A robot's control mast stands on the thin top plate of a hollow column, and people push the mast with 200 N, 355 mm above that plate. This part, one below each side wall of the mast, carries the push into the column; 200 are needed a year. Take x = 0 at the inside of the column's front wall and z = 0 on the plate's top. The plate is 2 mm thick and folds down at the rear into a flange with its inner face at x 104.5, 2 mm inside radius, reaching to z -50. The mast's side wall is 1.5 mm thick and stands from x 23.5 to 97. Each part takes half of the 71 N m. All neighbours are welded steel sheet, coated afterwards.

The top plate is only 2 mm thick and would flex under the mast's foot. A rib on edge right below the mast's wall takes the moment as a short beam between front wall and rear flange.

It is 2 mm DC01, laser cut flat, and welds to sheet of like thickness. Length is 104.5 mm, to touch both walls. Height is 48 mm, from the plate's underside to the flange's lower edge.

Half the moment, 35.5 N m over 104.5 mm, loads each end with 340 N. The bending is greatest below the mast's front, 340 × 23.5 = 8 N m. With a section modulus of 2 × 48² / 6 = 768 mm³ that is 10 MPa. The upper corners are cut off by 4 mm, so the rib clears the flange's fold and the weld at the front. It is symmetrical and fits either side.

CAD program (OpenSCAD, mm):

```openscad
// Mast gusset, drawn flat. x is the robot's: the inside of the column's front wall, the brief's x = 0, lies at x = 571.5.
// y is the brief's z, with 0 on the plate's top; z runs through the sheet from its middle.

$fn = 96;

TAIL_X = 678;
COLUMN_X = 570;
COLUMN_T = 1.5;
CAP_T = 2;
BRACE_H = 50;

module plan() {
    x0 = COLUMN_X + COLUMN_T;
    x1 = TAIL_X - CAP_T;
    c = 2 * CAP_T;
    polygon([
        [x0, -BRACE_H],
        [x1, -BRACE_H],
        [x1, -CAP_T - c],
        [x1 - c, -CAP_T],
        [x0 + c, -CAP_T],
        [x0, -CAP_T - c]
    ]);
}

module gusset() {
    linear_extrude(height = CAP_T, center = true)
        plan();
}

gusset();
```
